Players see and hit this piece: the coloured, see-through face of a lit push button. All heights are in front of the panel, in mm, with the button released.

It sits on a plunger rim of radius 23.3 to 24.0, whose top is at 12.0. Four sprung barbs on that rim, 5 wide, hold it from inside. Their crests are at radius 24.7 and height 8.0, with undersides at 55° to the axis. They need to press lightly, so that nothing rattles. Under the face lies a diffuser, 46 across, its top at 11.8.

Around it is a bezel of inner radius 26.2 at its floor, which is at 2.0, opening slightly upwards. The stroke is 3.2. Nothing may stand higher than 17.

Palms hit it with up to 200 N. A fingernail lifting one edge with 20 N must not free it, but a tool must. Indoor use; 200,000 a year.

Polycarbonate is clear, takes colour and survives slaps. With a 200 N palm load spread over the face, a 2 mm plate held at its rim sees about 3 × 3.4 × 200 / (8π × 2²) = 20 MPa, a third of its yield.

The lens is 51.9 mm across, 0.25 mm clear of the bezel at its foot when pressed. A 1.2 mm crown brings the top to 15.2 mm.

The skirt ends at 5.4 mm. At full stroke it is 0.2 mm above the floor, so it lands when a hard blow bends the plunger.

Inside the skirt a bead 0.24 mm deep runs all round, so the lens fits at any angle. It is shallow enough to strip off the mould's core without a slide. The bore has a radius of 24.5 mm, so the barbs press 0.2 mm into it and reach 0.44 mm past the bead. The 55° flank lets a tool ride them off. The gate sits at the skirt's foot, hidden by the bezel.

The part in CadQuery (millimetres):

```python
"""Lens."""

from math import radians, sqrt, tan
import cadquery as cq

STROKE = 3.2
PLAY = 0.2
FLOOR = 2
STOP_Z = 4.2
LENS_R, LENS_TOP, CROWN = 25.95, 15.2, 1.2
LENS_WALL, LENS_BORE_R = 2, 24.5
SKIRT_Z = FLOOR + STROKE + PLAY  # under a blow the dish bends, and the skirt lands on the floor
BEAD = 0.24  # all round inside the skirt, as deep as PC strips off a core
FLANK = 55  # of bead and barbs, from the axis: the lens comes off with a tool, but not with a fingernail
DIFFUSER_R = 23
RIM_Z = LENS_TOP - CROWN - LENS_WALL
DISH_R = 24.1
DISH_RISE = 0.2
DISH_Z = STOP_Z + STROKE
BARB_PRELOAD = 0.2
BARB_R = LENS_BORE_R + BARB_PRELOAD
EDGE_Z = DISH_Z + DISH_RISE
BARB_Z = EDGE_Z + (BARB_R - DISH_R) / tan(radians(FLANK))


def crown_point(r, top):
    """A point halfway out on the crown that falls by CROWN from the axis to r."""
    sphere_r = (r**2 + CROWN**2) / (2 * CROWN)
    return r / 2, top - sphere_r + sqrt(sphere_r**2 - (r / 2) ** 2)


def corner(r, z):
    """Picks the circular edge of radius r at height z."""
    return lambda e: e.geomType() == "CIRCLE" and abs(e.radius() - r) < 0.01 and abs(e.Center().z - z) < 0.01


edge, seat = (LENS_R - 0.15, LENS_TOP - CROWN), (DIFFUSER_R - 0.4, RIM_Z)
flank_z, crest_z = (BARB_Z - depth / tan(radians(FLANK)) for depth in (BARB_PRELOAD, BARB_PRELOAD + BEAD))

lens = (
    cq.Workplane("XZ")
    .moveTo(0, LENS_TOP)
    .threePointArc(crown_point(edge[0], LENS_TOP), edge)
    .lineTo(LENS_R, SKIRT_Z)
    .lineTo(LENS_BORE_R + 0.2, SKIRT_Z)
    .lineTo(LENS_BORE_R - BEAD, crest_z - 0.3)
    .lineTo(LENS_BORE_R - BEAD, crest_z)
    .lineTo(LENS_BORE_R, flank_z)
    .lineTo(LENS_BORE_R - 0.1, RIM_Z)
    .lineTo(*seat)
    .threePointArc(crown_point(seat[0], LENS_TOP - LENS_WALL), (0, LENS_TOP - LENS_WALL))
    .close()
    .revolve(360, (0, 0), (0, 1))
)
lens = lens.edges().filter(corner(*edge)).fillet(0.8)
lens = lens.edges().filter(corner(LENS_BORE_R - 0.1, RIM_Z)).fillet(0.2)
lens = lens.edges().filter(corner(LENS_BORE_R, flank_z)).fillet(0.3)

result = lens
```
